When a breaker pole opens, its contact carrier swings forward 11.6° and would strike the front wall of its chamber, which is moulded glass polyester only 5 thick. We want a pair of buffers on that wall for each pole, one on each side of the middle.

Measure from the pole's centre plane and the carrier's pivot. At rest, open, the carrier's front edge stands 8.2 from the wall, 151 to 153 above the pivot. It is solid from 15 to 30 on each side of the centre plane. Between the buffers the wall has a window for the drive links, 28 wide, from 143 to 184 above the pivot. The chamber's side walls stand 35.7 from the centre plane.

Contact springs start the carrier off with 630 N. The energy of the blow is not known yet. The space is screened from the arc. The air round the breaker is at -5 to 40 °C; at full load the breaker loses 70 W, so the space itself runs warmer. Quantity: 12,000 a year.

A brittle 5 mm wall needs something soft between it and the carrier, spread over some area. Each buffer is a plain pad of polyurethane rubber, 15 x 30 and 8 thick, cut from sheet on a steel-rule die. At 12,000 a year such a simple die is enough, and a flat pad needs no mould.

The 8 thickness nearly fills the 8.2 gap. At these sizes the carrier meets the pad just past the end of its swing, and does not squeeze it while the pole stands open. But rubber sheet and glue commonly vary by more than the 0.2 that is left, and too thick a pad keeps the carrier from the end of its swing. Order the sheet at 8 with no plus tolerance, keep the glue to 0.1 at most, and check the gap on the first breakers. The width covers the carrier's solid edge from 15 to 30 and leaves 1 beside the link window. The height puts about 15 of rubber above and below the line where the edge lands. The edge is rounded and dents the pad along that line, so most of the blow reaches the wall over a band about 16 high, twice the pad's thickness, and not over the whole pad. The corners have a radius of 2.

The pad is glued on, so no screw head lies in the carrier's way. Whether 8 mm of rubber absorbs the blow is to be tested, also on a breaker warmed through at full current in air at 40 °C, since heat softens both rubber and glue, and on one cooled to -5 °C, since cold stiffens the rubber and the wall then takes a harder blow.

CAD program (OpenSCAD, mm):

```openscad
// Carrier buffer.

$fn = 96;

carrier_buffer = [15, 30, 8];
corner_radius = 2;

module around(wide, high, radius) {
    offset(r = radius)
        square([wide - 2 * radius, high - 2 * radius], center = true);
}

linear_extrude(height = carrier_buffer[2])
    around(carrier_buffer[0], carrier_buffer[1], corner_radius);
```
